Three status lamps sit on a board far from the panel holes they must light. Bring their light there in one piece, without the colours mixing.

Datum: card centre line (x), panel front (y), board top (z). The lamps are at x = -171, y = 91.5, 100.5 and 109.5, and need 1.2 mm of clear height. The panel holes are 2.4 mm wide, at x = -160.5, -149.5 and -138.5, z = 28.9. The panel is 2.1 mm thick. Behind it a flange hangs over the board at z = 31.4 as far back as y = 23.

The board is 2.4 mm thick and its edge is at x = -178.5. One of its M3 screw points, at (-168, 73), may be shared; the thread below the board is 4 mm deep. The board also has a 2 mm hole for a peg at (-174.5, 116). Air inside reaches about 60 °C. 10,000 sets a year.

Each lamp gets its own rod of clear polycarbonate, 3.4 mm thick, so the colours stay apart. The rods start 1.2 mm above the board, rise, turn forward 21.6 mm up and climb to the panel holes. They reach full height before the flange and pass 0.8 mm under it.

Bends are gentle to keep light in the rod: 20 mm radius on the forward run, 8 to 19 mm where it begins, and 5 mm only at the first turn. The tips narrow to 2.2 mm for their last 3 mm and end level with the panel front.

A thin bar joins the rods at y = 70. At the lamps, short tabs tie them to a rail on the board. A boss 8 mm high takes an M3 × 14 screw at the shared point, which leaves 3.6 mm in the thread. A 2 mm peg at the rail's far end, pressed into the board, stops the piece from turning.

All of it is one moulding from a polished tool.

CAD program (CadQuery, mm):

```python
"""Status light pipe. x and y are as in the brief; z = 0 is 6.4 mm below the board's top."""

import math

import cadquery as cq

FLANGE_END = 23
BOARD_T = 2.4
BOARD_Z = 4
TOP = BOARD_Z + BOARD_T
BOSS_AT = (-168, 73)
PEG_D, PEG_L, TIGHT = 2, 2.2, 0.08  # pegs, and the interference of press fits
LAMP_D = 2.4
LAMP_Z = 35.3
LAMP_XS = [-160.5, -149.5, -138.5]
ROD_D, LED_X, LED_YS, LED_ROOM, BRIDGE_AT, BRIDGE_XS, BOSS_H = 3.4, -171, [91.5, 100.5, 109.5], 1.2, (70, 28), [-158, -150, -142], 8
FOOT_PEG = (-174.5, 116)
LINK_Z = 1.5
TIP_L = 3
ON_FLOOR = (True, True, False)


def turned(profile):
    return cq.Workplane("XZ").polyline(profile).close().revolve(360, (0, 0, 0), (0, 1, 0))


def rounded_path(points, radii):
    """A polyline in space with an arc of its own radius at each inner corner."""
    points = [cq.Vector(*p) for p in points]
    edges, start = [], points[0]
    for before, corner, after, radius in zip(points, points[1:], points[2:], radii):
        d_in, d_out = (corner - before).normalized(), (after - corner).normalized()
        setback = radius * math.tan(d_in.getAngle(d_out) / 2)
        arc_start, arc_end = corner - d_in * setback, corner + d_out * setback
        edges.append(cq.Edge.makeLine(start, arc_start))
        edges.append(cq.Edge.makeTangentArc(arc_start, d_in, arc_end))
        start = arc_end
    edges.append(cq.Edge.makeLine(start, points[-1]))
    return cq.Wire.assembleEdges(edges)


def rod(path, start, d):
    return cq.Workplane("XY", origin=start).circle(d / 2).sweep(path)


def peg():
    r = (PEG_D + TIGHT) / 2
    return turned([(0, -PEG_L), (r - 0.3, -PEG_L), (r, 0.4 - PEG_L), (r, 0), (0, 0)])


def status_paths():
    """Each rod's centre line, from its lamp on the board to the faceplate."""
    lines = []
    for y, bridge_x, x in zip(LED_YS, BRIDGE_XS, LAMP_XS):
        reach, (bridge_y, bridge_z) = bridge_x - LED_X, BRIDGE_AT
        start = (LED_X, y, TOP + LED_ROOM)
        line = rounded_path(
            [start, (LED_X, y, TOP + 7), (bridge_x, y, bridge_z), (bridge_x, bridge_y - 8, bridge_z),
             (x, FLANGE_END + 3, LAMP_Z), (x, TIP_L, LAMP_Z)],
            [5, 0.65 * reach, 20, 20],
        )
        lines.append((line, start))
    return lines


pipe = (
    cq.Workplane("XZ")
    .pushPoints([(x, LAMP_Z) for x in LAMP_XS])
    .circle(LAMP_D / 2 - 0.1)
    .extrude(-TIP_L)
)
for path, start in status_paths():
    pipe = pipe.union(rod(path, start, ROD_D))

bridge = (
    cq.Workplane("YZ", origin=(BRIDGE_XS[0], 0, 0))
    .moveTo(*BRIDGE_AT)
    .circle(1.3)
    .extrude(BRIDGE_XS[2] - BRIDGE_XS[0])
)
foot = (
    cq.Workplane("XY", origin=(FOOT_PEG[0], (BOSS_AT[1] + FOOT_PEG[1]) / 2, TOP))
    .box(3, FOOT_PEG[1] - BOSS_AT[1] + 5, 3, centered=ON_FLOOR)
    .edges("|Z")
    .fillet(1)
)
links = (
    cq.Workplane("XY", origin=(0, 0, TOP + LINK_Z))
    .pushPoints([(LED_X - 1.8, y) for y in LED_YS] + [(LED_X - 1.2, BOSS_AT[1])])
    .box(2.4, 2, 1.5, centered=ON_FLOOR)
)
boss = turned([(1.6, 0), (3.7, 0), (3.7, LINK_Z), (3.5, BOSS_H), (1.75, BOSS_H), (1.6, LINK_Z)])

result = (
    pipe.union(bridge)
    .union(foot)
    .union(links)
    .union(boss.translate((*BOSS_AT, TOP)))
    .union(peg().translate((*FOOT_PEG, TOP)))
)
```
